- The outer wall of a hollow grapple arm that grips tree stems.
- Datum: the arm's pivot; "in" is toward the stem, "down" toward the tip.
- Two side plates stand 106 mm apart inside. The pivot hub is 130 mm across.
- The inner wall, which the stems touch, is already set. It runs straight down 161 mm in from the pivot, then turns inward near 485 mm down and ends 456 mm in and 776 mm down.
- The arm bends with up to 67 kN m when it pins a stem alone.
- Nothing limits the arm on its outer side, but it should stay light.
- Logs and stumps strike this wall. -25 to 50 °C.
- One arm on each machine, 60 machines a year.

With the inner wall given, this wall sets how deep the arm is, and so its strength. It starts beside the hub, 75 mm out from the pivot, and swings inward in two wide bends to a slim tip, where it ends about 12 mm short of the inner wall. That gap stays open, and lets water out.

About 360 mm down, the arm is some 200 mm deep. With 10 mm walls and 12 mm sides its section modulus is about 357,000 mm³. Even if the full 67 kN m reached that far, the stress would be 190 MPa.

A strip 106 mm wide fits between the sides. It is laser-cut from wear steel of 450 HB, which resists dents from stumps, and rolled to inner radii of 440 and 490 mm. Such wide bends are gentle on hard plate, and they leave no sharp corner for the stress to gather in.

The upper end lies against the hub and is welded to it.

The model, in build123d:

```python
"""Arm back."""

import math
from collections import namedtuple
from build123d import *

Fold = namedtuple("Fold", "path radii thickness")  # a folded section: the metal lies right of the path
Z = Vector(0, 0, 1)
WELD_GAP = 0.15  # a side, round a tube in a laser-cut hole
EDGE_BREAK = 0.5  # ground on the open cut edges of large plates; small ones are tumbled
HAND_BREAK = 0.3  # put on with a deburring tool where the grinder can't reach
HUB_D = 130
ARM_WIDTH = 130
ARM_PLATE = 12
ARM_SKIN = ARM_WIDTH - 2 * ARM_PLATE
ARM_STRIP = 10
ARM_BACK = Fold([(441, -803), (200, -735), (-62, -370), (-HUB_D / 2 - WELD_GAP - ARM_STRIP, 0)], [440, 490], ARM_STRIP)


def flat(v):
    return v.X, v.Y


def wrap(*discs):
    """The face inside a taut band round discs (x, y, r), anticlockwise. No r is a corner, a negative r a hollow."""
    discs = [(Vector(*d[:2]), d[2] if len(d) > 2 else 0) for d in discs]
    spans = []
    for (a, ra), (b, rb) in zip(discs, discs[1:] + discs[:1]):
        way = (b - a).normalized().rotate(Axis.Z, math.degrees(math.asin((ra - rb) / (b - a).length)))
        spans.append((a + way.cross(Z) * ra, b + way.cross(Z) * rb, way))
    edges = []
    for (start, end, way), (following, _, _) in zip(spans, spans[1:] + spans[:1]):
        edges.append(Edge.make_line(start, end))
        if (following - end).length > 1e-6:
            edges.append(Edge.make_tangent_arc(end, way, following))
    return Face(Wire(edges))


def outline(*corners):
    """A polygon; a corner (x, y, r) is rounded."""
    points = [Vector(*c[:2]) for c in corners]
    if sum(a.cross(b).Z for a, b in zip(points, points[1:] + points[:1])) < 0:
        return outline(*corners[::-1])
    discs = []
    for k, corner in enumerate(corners):
        before, after = (points[k] - points[k - 1]).normalized(), (points[(k + 1) % len(points)] - points[k]).normalized()
        r = math.copysign(corner[2], before.cross(after).Z) if len(corner) > 2 else 0
        discs.append((*flat(points[k] + Z.cross(before + after) * (r / (1 + before.dot(after)))), r))
    return wrap(*discs)


def fold_face(fold, depth=0):
    """The corners of a folded section's drawn face, or of a face so much deeper in the metal, with their radii."""
    points = [Vector(p) for p in fold.path]
    ways = [(b - a).normalized() for a, b in zip(points, points[1:])]
    corners = [flat(points[0] + ways[0].cross(Z) * depth)]
    for p, a, b, r in zip(points[1:], ways, ways[1:], fold.radii):
        corners.append((*flat(p + (a + b).cross(Z) * (depth / (1 + a.dot(b)))), r + (depth if a.cross(b).Z > 0 else fold.thickness - depth)))
    return corners + [flat(points[-1] + ways[-1].cross(Z) * depth)]


def fold_section(fold):
    return outline(*fold_face(fold), *fold_face(fold, fold.thickness)[::-1])


def break_edges(part, seats=(), welded=()):
    """Chamfers a flat plate's outline and openings on both faces, but for its seats (x, y, d), which are bored or take a hub, and edges that lie in a weld."""
    faces = part.faces().sort_by(Axis.Z)
    rims = [rim for face in (faces[0], faces[-1]) for rim in face.wires() if not is_seat(rim, seats)]
    chamfer([edge for rim in rims for edge in rim.edges() if edge not in welded], EDGE_BREAK)


def is_seat(rim, seats):
    box = rim.bounding_box()
    return any(math.dist(flat(box.center()), (x, y)) + abs(box.size.X - d) < 1 for x, y, d in seats)


def skin_as_cut(fold, width):
    with BuildPart() as part:
        extrude(fold_section(fold), amount=width, dir=Z)
    return part.part


fold = ARM_BACK
width = ARM_SKIN

with BuildPart() as part:
    add(skin_as_cut(fold, width))
    break_edges(part)
    ends = part.faces().filter_by(GeomType.PLANE).filter_by(lambda face: abs(face.area / width - fold.thickness) < 1)
    chamfer(ends.edges().filter_by(Axis.Z), HAND_BREAK)

result = part.part
```
